- Job: brace the foot of a manipulator's column on its foot plate, along the plate's four diagonals.
- Datum: column axis and the plate's top face.
- Column: tube 245 mm outside, 10 mm wall, already welded to the plate all round; that seam must stay clear.
- Plate: 810 mm square, 25 mm thick. On each diagonal an M16 bolt with a 30 mm washer stands 502 mm from the axis and needs room for a socket.
- Load: the column's foot sees a tilting moment of 10 kN m from any direction.
- Indoors, painted together with the column.
- 160 a year.

The moment has to get from the tube wall into the plate well outside the tube, so I make a sloping strut, laser cut from 12 mm S355. It is welded to the column from 200 to 330 mm up, and to the plate over the last 116 mm of its 290 mm reach.

The corner between is left open, which keeps the column's ring seam clear. What remains is a band about 100 mm wide. Even if one opposite pair took the whole moment, each foot would carry 10 kN m / 0.71 m = 14 kN, or 10 MPa over 116 × 12 mm.

The outer end stops 412 mm from the axis, 75 mm short of the bolt's washer, so a socket goes straight on. A 25 mm high toe avoids a feather edge at the end of the weld.

The part in CadQuery (millimetres):

```python
"""Long gusset. x runs outward from the tube's outside, 122.5 mm from the column axis; y runs up from the plate's top face, and z through the thickness."""

import cadquery as cq

GUSSET_H = 330
GUSSET_T = 12
GUSSET_LONG = 290
GUSSET_SEAM, GUSSET_OPEN = 130, 0.6  # the length on the column, and the share of the reach that stands clear of the plate

reach = GUSSET_LONG

plate = (
    cq.Workplane("XY")
    .polyline([
        (GUSSET_OPEN * reach, 0),
        (reach, 0),
        (reach, 25),
        (22, GUSSET_H),
        (0, GUSSET_H),
        (0, GUSSET_H - GUSSET_SEAM),
    ])
    .close()
    .extrude(GUSSET_T)
)

# round both ends of the sloping edge
for x, y in [(reach, 25), (22, GUSSET_H)]:
    plate = plate.edges(cq.selectors.NearestToPointSelector((x, y, GUSSET_T / 2))).fillet(10)

result = plate
```
